Between a microscope's head and its eyepiece tube, this body sends part of the light to a side camera. Heights are from the head's upper face; the two light paths run at y = ±11 mm.
- Head's socket: 52 mm wide, 8 mm deep. Three cone points at −4 mm bear on a 45° flank at radius 23.75 mm. A 4 mm pin stands up 3 mm, at radius 32 mm and 200°.
- The tube above needs the same socket, cone screws and pin, with its seat at 43 mm.
- Two beam-splitter cubes of 16 mm, centred at 20 mm.
- Camera port toward −y at 20 mm height: flange 38 mm across, with a spigot 15.95 mm wide and 6 mm long, seat 35 mm from the axis, four M3 screws on a 29 mm circle at 45°.
- The camera unit weighs about 1 kg, 96 mm from the axis.
- Wiped clean; 200 a year.

The two joints must be coaxial, or the tube sits off the light paths. Foot and socket are therefore turned on one aluminium body, 78 mm across and 43 mm high.

The foot is 51.9 mm wide and 7.6 mm deep, so it does not bottom. Its groove has the 45° flank on which the cone points draw it down. The top repeats the 52 mm socket, with three M4 holes at 39 mm and a reamed hole for the next pin; a 4.1 mm hole below takes the head's.

Under the socket a 46 mm bore goes down to 12 mm, which puts the middle of 16 mm cubes at 20. Both cubes stand on that floor by their corners, over 16 mm holes that pass the light. A milled seat, sunk 4 mm into the round side, gives the port a flat. The camera's 0.6 N m there pulls each upper screw with about 10 N. The fits are masked from paint.

CAD program (FreeCAD, mm):

```python
"""Splitter body."""

import math
import FreeCAD as App
import Part
from FreeCAD import Vector

PITCH = {2: 0.4, 2.5: 0.45, 3: 0.5, 4: 0.7, 5: 0.8, 6: 1, 8: 1.25, 10: 1.5, 12: 1.75}


def ring(radius, count, first=0):
    """Evenly spaced points on a circle."""
    return [(radius * math.cos(a), radius * math.sin(a)) for a in (math.radians(first + 360 * k / count) for k in range(count))]


SEAT_UNDER = 0.02
HEAD_R = 45
STEREO = [(0, -11), (0, 11)]  # the two light paths
CUBE = 16
DOVETAIL = 52
DOVETAIL_DEEP = 8
SPLITTER_D = 78
SPLITTER_HIGH = 43
PORT_Z = 20
PORT_D = 38
PORT_SEAT = 35
PORT_SCREWS = ring(14.5, 4, 45)
UP = Vector(0, 0, 1)
PY = Vector(0, 1, 0)
ALONG = {"y": PY, "z": UP}


def point(axis, spot, at):
    return {"y": Vector(spot[0], at, spot[1]), "z": Vector(*spot, at)}[axis]


def holes(shape, d, axis, spots, start, end):
    low = min(start, end)
    return shape.cut([Part.makeCylinder(d / 2, abs(end - start), point(axis, s, low), ALONG[axis]) for s in spots]).removeSplitter()


def tapped(shape, d, axis, spots, face, depth):
    """Blind threads, with the tap drill's hole running on below them. depth has the sign of its direction."""
    shape = holes(shape, d, axis, spots, face, face + depth)
    return holes(shape, d - PITCH[d], axis, spots, face, face + depth + math.copysign(2 * PITCH[d], depth))


def radial_hole(shape, d, z, turn, start, end):
    """A hole that points away from an upright axis."""
    a = math.radians(turn)
    out = Vector(math.cos(a), math.sin(a), 0)
    return shape.cut(Part.makeCylinder(d / 2, end - start, Vector(0, 0, z) + out * start, out)).removeSplitter()


def turned(profile):
    """A profile of (diameter, z), revolved about z."""
    points = [Vector(d / 2, 0, z) for d, z in profile]
    face = Part.Face(Part.makePolygon(points + points[:1]))
    return face.revolve(Vector(0, 0, 0), UP, 360)


SECURING_Z = -4
SECURING_R = 23.75
SPLITTER_SECURING = 130
CLOCK_PIN = ring(32, 1, 200)
DOVETAIL_FOOT = [
    (DOVETAIL - 1.1, 0.4 - DOVETAIL_DEEP),
    (DOVETAIL - 0.1, 0.9 - DOVETAIL_DEEP),
    (DOVETAIL - 0.1, SECURING_Z + SECURING_R - (DOVETAIL - 0.1) / 2),
    (2 * SECURING_R - 0.6, SECURING_Z + 0.3),
    (2 * SECURING_R - 0.6, -1.7),
    (DOVETAIL - 0.1, -1.7),
    (DOVETAIL - 0.1, 0),
]
SPLITTER = [
    (0, 0.4 - DOVETAIL_DEEP),
    *DOVETAIL_FOOT,
    (SPLITTER_D - 2, 0),
    (SPLITTER_D, 1),
    (SPLITTER_D, SPLITTER_HIGH - 1),
    (SPLITTER_D - 2, SPLITTER_HIGH),
    (DOVETAIL, SPLITTER_HIGH),
    (DOVETAIL, SPLITTER_HIGH - DOVETAIL_DEEP),
    (46, SPLITTER_HIGH - DOVETAIL_DEEP),
    (46, PORT_Z - 8),
    (0, PORT_Z - 8),
]


def dovetail_socket(shape, top, turn):
    for k in range(3):
        shape = radial_hole(shape, 4, top + SECURING_Z, turn + 120 * k, 0, HEAD_R)
    return holes(shape, 4 - SEAT_UNDER, "z", CLOCK_PIN, top, top - 8)


body = turned(SPLITTER)
body = holes(body, CUBE, "z", STEREO, -DOVETAIL_DEEP, PORT_Z)
body = holes(body, 16, "y", [(0, PORT_Z)], -SPLITTER_D, 0)
body = holes(body, PORT_D + 0.4, "y", [(0, PORT_Z)], -SPLITTER_D, -PORT_SEAT)
body = tapped(body, 3, "y", [(x, PORT_Z + z) for x, z in PORT_SCREWS], -PORT_SEAT, 8.5)
body = dovetail_socket(body, SPLITTER_HIGH, SPLITTER_SECURING)
body = holes(body, 4.1, "z", CLOCK_PIN, 0, 4)

result = body
Part.show(result)
```
